We need 300 roofs a year for the electronics bay of a racing quadcopter. The roof joins the tops of four 5 mm standoffs, tapped M3, at (±11.2, ±22.4) from its centre, with y toward the tail, and braces them when the craft lands on its back. It carries no thrust. A 2 g video transmitter (centre y = 5) and a 0.8 g receiver (centre y = -9) stick to its underside on 9 × 9 mm foam pads. On top, a soft antenna holder clips over both side edges between y = 11 and 16, where it reaches out to x = ±14.8 and needs about 2 mm for its hooks, and a heel on it needs a notch 12 mm wide in the tail edge, ending at y = 16.3. The pilot takes the roof off often.

With no thrust to carry, this plate can be the most open part of the frame. It only has to keep four standoffs square to each other and offer edges to the antenna holder.

I rout it from 1.9 mm 7075-T6 sheet. Ears of 3.8 mm radius leave just over 2 mm round the 3.1 mm screw holes, which have a 0.3 mm lead-in so that screws start easily at the track. The sides sweep in to a waist 19.6 mm wide. Behind it the edge runs from about x = 11 to 13 mm where the holder clips on, which leaves its hooks 1.9 mm at the rear end and more ahead of it, about what they need. A 6 mm radius notch in the tail takes the heel and stops the holder from sliding forward; the flaring sides stop it rearward.

Five windows leave ribs between the ears. The receiver's pad bears only on a centre rib 2.6 mm wide, enough for 0.8 g, while the transmitter's pad has more metal above it.

CAD program (CadQuery, mm):

```python
"""Top plate."""

import math
import cadquery as cq

POST_X, POST_Y = 11.2, 22.4            # standoffs
CORNERS = [(1, -1), (-1, -1), (-1, 1), (1, 1)]  # front left, front right, rear right, rear left
M3_CLEAR = 3.1
LEAD_IN = 0.3
PLATE_T = 1.9
TOP_EAR_R, TOP_WAIST = 3.8, 9.8
POSTS = [(sx * POST_X, sy * POST_Y) for sx, sy in CORNERS]


def belt(circles):
    """The wire of a belt led anticlockwise round circles (x, y, r); r < 0 is a hollow, r = 0 a corner."""
    runs = []
    for (x0, y0, r0), (x1, y1, r1) in zip(circles, circles[1:] + circles[:1]):
        way = math.atan2(y1 - y0, x1 - x0) - math.asin(max(-1, min(1, (r1 - r0) / math.hypot(x1 - x0, y1 - y0))))
        out = cq.Vector(math.sin(way), -math.cos(way))
        leave, arrive = cq.Vector(x0, y0) + out * r0, cq.Vector(x1, y1) + out * r1
        runs.append((leave, arrive if (arrive - leave).Length > 1e-4 else leave, way))
    edges = []
    for (x, y, r), (_, arrive, before), (leave, end, after) in zip(circles, runs[-1:] + runs, runs):
        if r:
            half = before + math.copysign((math.copysign(1, r) * (after - before)) % math.tau, r) / 2
            middle = cq.Vector(x + r * math.sin(half), y - r * math.cos(half))
            edges.append(cq.Edge.makeThreePointArc(arrive, middle, leave))
        if (end - leave).Length > 1e-4:
            edges.append(cq.Edge.makeLine(leave, end))
    return cq.Wire.assembleEdges(edges)


def rounded(corners):
    """The circles for a belt along an anticlockwise polygon with corners (x, y, radius)."""
    circles = []
    for before, (x, y, r), after in zip(corners[-1:] + corners, corners, corners[1:] + corners[:1]):
        corner = cq.Vector(x, y)
        a, b = (cq.Vector(*before[:2]) - corner).normalized(), (cq.Vector(*after[:2]) - corner).normalized()
        centre = corner + (a + b).normalized() * (r / math.sin(math.acos(a.dot(b)) / 2))
        circles.append((centre.x, centre.y, math.copysign(r, b.cross(a).z)))
    return circles


def hollow(first, second, radius):
    """The hollow that touches two circles which follow each other on a belt."""
    a, b = cq.Vector(*first[:2]), cq.Vector(*second[:2])
    span, ra, rb = (b - a).Length, first[2] + radius, second[2] + radius
    along, way = (ra ** 2 - rb ** 2 + span ** 2) / (2 * span), (b - a).normalized()
    centre = a + way * along + cq.Vector(way.y, -way.x) * math.sqrt(ra ** 2 - along ** 2)
    return centre.x, centre.y, -radius


def both_sides(half):
    """A left-hand half outline, front to rear, with its mirror image."""
    return half + [(-x, y, r) for x, y, r in reversed(half) if abs(x) > 1e-6]


def top_outline():
    front, rear = (POST_X, -POST_Y, TOP_EAR_R), (POST_X, POST_Y, TOP_EAR_R)
    nose = hollow((-POST_X, -POST_Y, TOP_EAR_R), front, 14)
    return belt(both_sides([nose, front, (TOP_WAIST + 30, -1.5, -30), (TOP_WAIST + 36, 1, -36), rear, (0, 22.3, -6)]))


side_windows = (
    cq.Workplane("XY")
    .add(belt(rounded([(1.3, -18.8, 1), (8.4, -18.8, 1), (8.4, -11.5, 6), (3.9, -0.7, 1), (1.3, -0.7, 1)])))
    .toPending()
    .pushPoints([(5.85, 9)])
    .slot2D(2 * math.hypot(7 - 5.85, 13.8 - 9) + 2, 2, math.degrees(math.atan2(13.8 - 9, 7 - 5.85)))
    .extrude(PLATE_T)
    .mirror("YZ", union=True)
)
middle_window = (
    cq.Workplane("XY")
    .add(belt(rounded([(3.1, 12.3, 1), (-3.1, 12.3, 1), (0, 2.8, 1)])))
    .toPending()
    .extrude(PLATE_T)
)

result = (
    cq.Workplane("XY")
    .add(top_outline())
    .toPending()
    .extrude(PLATE_T)
    .cut(side_windows)
    .cut(middle_window)
    .faces(">Z")
    .workplane(origin=(0, 0, PLATE_T))
    .pushPoints(POSTS)
    .cskHole(M3_CLEAR, M3_CLEAR + 2 * LEAD_IN, 90)
)
```
